- Holds three cables and a braided sleeve where they leave an electronics case, so that pulls don't reach the plugs.
- Datum: sleeve's middle at the inner face of the case's end wall; X outward, Y across, Z up from the saddle's top.
- Saddle below: X = -16 to 2, in a notch from Y = -27 to 19. It has half grooves for the cables, the lower half of an oval seat for the sleeve's collar, 12.8 x 9.4 mm from X = -7.5 to 0, and M3 inserts at X = -7, Y = -22 and 14.
- Cables centred at Z = 0: 3.5 mm at Y = -16, 3 mm at Y = -3.4, 6 mm at Y = 2.2.
- A rubber collar on the sleeve, oval, 13.2 x 9.8 mm outside, starts at X = -7 and runs outward.
- The case has the lower half of a flared exit, 26 mm across, out to X = 12, flared at 20 mm radius. The upper half is missing.
- The lid's underside is at Z = 11.
- 50 a year.

Each cable needs its own grip, since they differ in size. The clamp therefore has a matching groove for each, and starts 0.8 mm above the saddle, so that the screws can close that gap onto them.

The collar's seat is 12.8 x 9.4 mm, 0.4 mm smaller than the collar each way, so the rubber is squeezed. Beyond it the clamp completes the flared exit, round which the 6 mm cable bends at over three diameters.

The block is 45 mm wide in the 46 mm notch, and ends 0.5 mm under the lid. Counterbores sink the screw heads and leave 3.2 mm of nylon beneath them. The wall beside each is only 1.4 mm, the weak spot if a screw is overtightened.

It is printed in PA12 powder standing on end, so that the grooves come out round.

The part in build123d (millimetres):

```python
"""Cable clamp, drawn in the case's frame: the brief's datum lies at X = 150, Y = 30, Z = 27, with the axes the same way."""

import math
from build123d import *

SHRINK_WALL = 0.8
USB_D, CAMERA_LEAD_D = 3.5, 3
HARNESS_D = 6
COLLAR_IN = 7
CASE_X = (-11, 150)
CASE_DEEP = 38
WALL = 2
PLAY = 0.5
ENTRY_Y, ENTRY_Z, SUPPLY_Y = 30, 27, 14
BELL_RADIUS, BELL_LONG, BELL_D = 20, 12, 26  # the braid leaves by a bell mouth, round which the harness bends at over three diameters
HARNESS_ASIDE, CAMERA_ASIDE = 2.2, -3.4  # from the middle of the braid
BRAID_END = (5.8, 4.1)
CLAMP_Y, CLAMP_DEEP, CLAMP_GAP, CLAMP_SEAT, SQUEEZE = (3, 49), 16, 0.8, 3.2, 0.4
CLAMP_SCREW_INSET = 5  # from the saddle's sides, which leaves a wall beside each counterbore
CLAMP_SCREWS = [(CASE_X[1] - CLAMP_DEEP / 2 + 1, y) for y in (CLAMP_Y[0] + CLAMP_SCREW_INSET, CLAMP_Y[1] - CLAMP_SCREW_INSET)]
DOWN = (Align.CENTER, Align.CENTER, Align.MAX)


def cable_grooves():
    """The clamp's grooves: one for each of the three cables, and before them one for the braid's collar. The screws close the gap on them."""
    with BuildPart(mode=Mode.PRIVATE) as grooves:
        with BuildSketch(Plane.YZ.offset(CASE_X[1] - CLAMP_DEEP)):
            for y, d in ((SUPPLY_Y, USB_D), (ENTRY_Y + CAMERA_ASIDE, CAMERA_LEAD_D), (ENTRY_Y + HARNESS_ASIDE, HARNESS_D)):
                with Locations((y, ENTRY_Z)):
                    Circle(d / 2)
        extrude(amount=CLAMP_DEEP + WALL)
        seat = [half + SHRINK_WALL - SQUEEZE / 2 for half in BRAID_END]
        with BuildSketch(Plane.YZ.offset(CASE_X[1])), Locations((ENTRY_Y, ENTRY_Z)):  # the collar's seat
            Ellipse(*seat)
        extrude(amount=-COLLAR_IN - PLAY)
        for x in (BELL_LONG * k / 4 for k in range(5)):  # its bell mouth
            with BuildSketch(Plane.YZ.offset(CASE_X[1] + x)), Locations((ENTRY_Y, ENTRY_Z)):
                Ellipse(*(half + BELL_RADIUS - math.sqrt(BELL_RADIUS**2 - x**2) for half in seat))
        loft()
        with Locations(Plane.YZ.offset(CASE_X[1] + WALL)), Locations((SUPPLY_Y, ENTRY_Z)):
            Cone(USB_D / 2, USB_D / 2 + 0.8, WALL, align=DOWN)  # bell mouth
    return grooves.part


def bell_half(z, side):
    """The stock of the bell mouth, on one side of a height."""
    with BuildPart(mode=Mode.PRIVATE) as half:
        with BuildSketch(Plane.YZ.offset(CASE_X[1] + WALL)):
            with Locations((ENTRY_Y, ENTRY_Z)):
                Circle(BELL_D / 2)
        extrude(amount=BELL_LONG - WALL)
        chamfer(half.edges().sort_by(Axis.X)[-1], 0.6)
        split(bisect_by=Plane.XY.offset(z), keep=side)
    return half.part


with BuildPart() as clamp:
    with Locations((CASE_X[1] - CLAMP_DEEP, sum(CLAMP_Y) / 2, ENTRY_Z + CLAMP_GAP)):
        Box(CLAMP_DEEP + WALL, CLAMP_Y[1] - CLAMP_Y[0] - 2 * PLAY, CASE_DEEP - ENTRY_Z - CLAMP_GAP - PLAY, align=(Align.MIN, Align.CENTER, Align.MIN))
    chamfer(clamp.edges().filter_by(Axis.X), 0.4)
    add(bell_half(ENTRY_Z + CLAMP_GAP, Keep.TOP))
    add(cable_grooves(), mode=Mode.SUBTRACT)
    with Locations(*[(*p, CASE_DEEP) for p in CLAMP_SCREWS]):
        CounterBoreHole(3.4 / 2, 6.2 / 2, CASE_DEEP - ENTRY_Z - CLAMP_GAP - CLAMP_SEAT)

result = clamp.part
```
